A child's fingers pull this piece 24 mm toward the palm to close a toy grabber claw.

Datum: underside of the finger loop at rest, Y toward the palm, Z toward the rod's shell.

- Room for three or four child's fingers, pulling with up to 100 N.
- Handle: a window 69 mm wide, in a frame 15 deep. The palm bar's lower edge has corners at (34.5, 83), (-16.5, 58.5) and (-34.5, 66), with radii 16, 18 and 5.5. Nest against it after 24 mm.
- The way out of the handle is an 11.5 mm round hole.
- Rod: two 3.5 mm pegs along Z at y = -36 and -45. Its spine leaves room up to z = 5.5, but only to z = 1 beyond y = -40.5. From y = -50.5 it slopes down across the way, so end short of that.
- Beyond y = -29, ribs on either side leave 7.1 mm between them.
- It must not fit the wrong way round.
- No sharp edges. 100,000 a year.

The pull goes from the fingers through a loop into two pegs on the rod. ABS, moulded and parted in the middle plane, gives loop, stalk and eyes in one piece with no slide.

The window is 62 mm wide and about 20 high under three scallops. The bar below it bends most, since the stalk pulls at its middle. As an H section 5.5 mm high and 14 deep it has a modulus of about 69 mm3. With hinged ends, 100 x 64 / 4 = 1,600 N mm gives 23 MPa, against a yield near 40. The loop's 2 mm sides bend with it and still need a load test.

The stalk is a cross of 2 mm webs inside an 11 mm circle. It ends in a tongue 6.6 mm wide, which runs between the ribs with 0.25 mm a side. Two 3.8 mm eyes drop over the pegs. Past the first eye the tongue is cut back to z = 1 on one side only, to clear the spine's step. Turned over, it would foul that step.

The fingers press on the window's rims with up to 100 N, and square rims there would miss the call for no sharp edges. So they have a 0.5 mm radius on both faces, like the outer rims.

CAD program (FreeCAD, mm):

```python
"""Trigger. X across, Y toward the palm, Z toward the rod's shell."""

import math
import FreeCAD as App
import Part
from FreeCAD import Vector

WALL = 1.5
RIB = 1.1
DRAFT = 1  # degrees
FINE_DRAFT = 0.6  # on ribs, bores and sliding faces
PLAY = 0.25  # a side, between pieces that slide
LEAD = 0.4  # lead-in chamfers
RIM_R = 0.5
TRIGGER_H = 99
TRIGGER_W = 66
LOOP_H = 49
TRIGGER_D, TRIGGER_FLANGE = 14, 1.9
TRIGGER_OUTLINE = [(-TRIGGER_W / 2, 0, 2.5), (TRIGGER_W / 2, 0, 2.5), (TRIGGER_W / 2, 56, 12.8), (-15, 34.5, 22), (-TRIGGER_W / 2, 40.6, 4)]
SCALLOPS, SCALLOP_Y, SCALLOP_RISE, TRIGGER_BAR, TRIGGER_SIDE, TRIGGER_CORNER_R, TRIGGER_RIB_X = 3, 23, 3, 5.5, 2, 1.5, 5
SCALLOP_W = (TRIGGER_W - 2 * WALL) / SCALLOPS
SCALLOP_R = (SCALLOP_W ** 2 / 4 + SCALLOP_RISE ** 2) / (2 * SCALLOP_RISE)
SCALLOP_CENTRE_Y = SCALLOP_Y + SCALLOP_RISE - SCALLOP_R
STALK_D, STALK_L, STALK_WEB = 11, 28, 2
TONGUE_L = TRIGGER_H - LOOP_H - STALK_L
TONGUE_W, TONGUE_RIB = 6.6, 3  # narrower than the stalk, so that it runs between the ribs on either side
ROD_END = 26.5  # from the loop to the rod's rear end
EYE_BORE = 3.8
PEGS = (9.5, 18.5)
KEY_FROM = sum(PEGS) / 2  # beyond this the tongue is cut back on one side, over a step of the rod's spine: the trigger goes in one way only
FAR = 300  # longer than any piece


def joined(bends):
    """A closed wire through bends, each an arc's three points or a single sharp corner."""
    edges = []
    for bend, following in zip(bends, bends[1:] + bends[:1]):
        if len(bend) == 3:
            edges.append(Part.Arc(*bend).toShape())
        if bend[-1].distanceToPoint(following[0]) > 1e-6:
            edges.append(Part.LineSegment(bend[-1], following[0]).toShape())
    return Part.Wire(edges)


def rounded(corners, z):
    """A polygon at height z whose corners (x, y, radius) are rounded."""
    bends = []
    for i, (x, y, radius) in enumerate(corners):
        before, after = corners[i - 1], corners[(i + 1) % len(corners)]
        corner = Vector(x, y, z)
        if not radius:
            bends.append([corner])
            continue
        u = Vector(before[0] - x, before[1] - y, 0).normalize()
        v = Vector(after[0] - x, after[1] - y, 0).normalize()
        angle = u.getAngle(v) / 2
        reach = radius / math.tan(angle)
        middle = (u + v).normalize() * (radius / math.sin(angle) - radius)
        bends.append([corner + u * reach, corner + middle, corner + v * reach])
    return joined(bends)


def strip(width, y0, y1, radius=0):
    """The corners of a rectangle about the Y axis, from y0 to y1."""
    return [(-width / 2, y0, radius), (width / 2, y0, radius), (width / 2, y1, radius), (-width / 2, y1, radius)]


def grown(corners, amount):
    """The counterclockwise corners offset outward, or inward if the amount is negative."""
    moved = []
    for i, (x, y, radius) in enumerate(corners):
        before, after = corners[i - 1], corners[(i + 1) % len(corners)]
        u = Vector(x - before[0], y - before[1], 0).normalize()
        v = Vector(after[0] - x, after[1] - y, 0).normalize()
        shift = amount / (1 + u.dot(v))
        if radius:
            radius += amount if u.cross(v).z > 0 else -amount
        moved.append((x + (u.y + v.y) * shift, y - (u.x + v.x) * shift, radius))
    return moved


def drafted(corners, start, end, angle=DRAFT):
    """The rounded polygon drawn along Z from start to end, narrowing as it goes; a negative angle widens it."""
    inset = abs(end - start) * math.tan(math.radians(angle))
    return Part.makeLoft([rounded(corners, start), rounded(grown(corners, -inset), end)], True, True)


def cone(diameter, start, end, angle=DRAFT):
    """A round pin along Z that has its diameter at start and narrows toward end; a negative angle widens it."""
    radii = [diameter / 2, diameter / 2 - abs(end - start) * math.tan(math.radians(angle))]
    if end < start:
        radii.reverse()
    return Part.makeCone(radii[0], radii[1], abs(end - start), Vector(0, 0, min(start, end)))


def finger_window(inset, z):
    """The trigger's window under its three scallops, with rounded corners, at height z."""

    def bend(x, y, radius, a0, a1):
        return [Vector(x + radius * math.cos(a), y + radius * math.sin(a), z) for a in (a0, (a0 + a1) / 2, a1)]

    pi, r = math.pi, TRIGGER_CORNER_R
    corner_x = TRIGGER_W / 2 - TRIGGER_SIDE - r
    low_y = TRIGGER_BAR + r
    cusp_x = SCALLOP_W / 2
    # where the scallops run into the upper corners and into the cusps
    a = math.acos((corner_x - SCALLOP_W) / (SCALLOP_R - r))
    b = pi - math.acos(cusp_x / (SCALLOP_R + r))
    high_y = SCALLOP_CENTRE_Y + (SCALLOP_R - r) * math.sin(a)
    cusp_y = SCALLOP_CENTRE_Y + (SCALLOP_R + r) * math.sin(b)
    corner_r, cusp_r, scallop_r = r - inset, r + inset, SCALLOP_R - inset
    return joined([
        bend(-corner_x, low_y, corner_r, pi, 1.5 * pi),
        bend(corner_x, low_y, corner_r, 1.5 * pi, 2 * pi),
        bend(corner_x, high_y, corner_r, 0, a),
        bend(SCALLOP_W, SCALLOP_CENTRE_Y, scallop_r, a, b),
        bend(cusp_x, cusp_y, cusp_r, b - pi, -b),
        bend(0, SCALLOP_CENTRE_Y, scallop_r, pi - b, b),
        bend(-cusp_x, cusp_y, cusp_r, b - pi, -b),
        bend(-SCALLOP_W, SCALLOP_CENTRE_Y, scallop_r, pi - b, pi - a),
        bend(-corner_x, high_y, corner_r, pi - a, pi),
    ])


half = TRIGGER_D / 2
window = Part.makeLoft([finger_window(0, half), finger_window(half * math.tan(math.radians(FINE_DRAFT)), 0)], True, True)

# the pocket lies above the scallops, a wall away from them
pocket = drafted(grown(TRIGGER_OUTLINE, -WALL), half, WALL / 2, FINE_DRAFT)
for x in (-SCALLOP_W, 0, SCALLOP_W):
    scallop = cone(2 * SCALLOP_R, half, WALL / 2, -FINE_DRAFT)
    pocket = pocket.cut(scallop.translated(Vector(x, SCALLOP_CENTRE_Y + WALL, 0)))

low, high = TRIGGER_FLANGE, TRIGGER_BAR - TRIGGER_FLANGE
side, inner = TRIGGER_W / 2 - TRIGGER_SIDE, TRIGGER_RIB_X + RIB / 2
channels = [
    [(-side, low, 0.6), (-inner, low, 0), (-inner, high, 0), (-side, high, 0.6)],
    strip(2 * TRIGGER_RIB_X - RIB, low, high),
    [(inner, low, 0), (side, low, 0.6), (side, high, 0.6), (inner, high, 0)],
]

eyes, end = [Vector(0, -ROD_END - y, 0) for y in PEGS], -STALK_L - TONGUE_L
stalk_top = STALK_D / 2 + 1
stalk_ribs = [
    drafted(strip(STALK_WEB, -STALK_L, WALL / 2), 0, stalk_top, FINE_DRAFT),
    drafted(strip(STALK_D + 2, -STALK_L, -STALK_L + WALL), 0, stalk_top, FINE_DRAFT),
    drafted(strip(TONGUE_RIB, end + LEAD, -STALK_L + WALL / 2), 0, stalk_top, FINE_DRAFT),
]
for eye in eyes:
    # turned so that the seam lies inside the rib
    boss = cone(TONGUE_W - 0.1, 0, stalk_top, FINE_DRAFT).rotated(Vector(0, 0, 0), Vector(0, 0, 1), 90)
    stalk_ribs.append(boss.translated(eye))
stalk = Part.makeCylinder(STALK_D / 2, FAR, Vector(0, 0, -FAR / 2)).rotated(Vector(0, 0, 0), Vector(1, 0, 0), 90)
stalk = stalk_ribs[0].multiFuse(stalk_ribs[1:]).removeSplitter().common(stalk)

trigger = drafted(TRIGGER_OUTLINE, 0, half, FINE_DRAFT).cut(window)
# the outer rims and the window's, where the fingers press
trigger = trigger.makeFillet(RIM_R, [e for e in trigger.Edges if e.CenterOfMass.z > half - 0.001])
trigger = trigger.cut(pocket)
# the lower bar is an H section with two cross ribs
for channel in channels:
    trigger = trigger.cut(drafted(channel, half, WALL / 2, FINE_DRAFT))
# a cross-shaped stalk, a disc, and beyond it the tongue with two eyes
trigger = trigger.multiFuse([
    stalk,
    drafted(strip(STALK_D - 0.2, -STALK_L + WALL / 2, WALL / 2), 0, STALK_WEB / 2),
    drafted(strip(TONGUE_W, end, -STALK_L + WALL, radius=0.6), 0, STALK_WEB / 2, FINE_DRAFT),
]).removeSplitter()
for eye in eyes:
    trigger = trigger.cut(cone(EYE_BORE, 0, half, -FINE_DRAFT).translated(eye))
trigger = trigger.fuse(trigger.mirror(Vector(0, 0, 0), Vector(0, 0, 1))).removeSplitter()
# the tongue's end is cut back over the step of the rod's spine
trigger = trigger.cut(drafted(strip(STALK_D, end - 1, -ROD_END - KEY_FROM + PLAY), STALK_WEB / 2, half, -DRAFT))

result = trigger.removeSplitter()
Part.show(result)
```
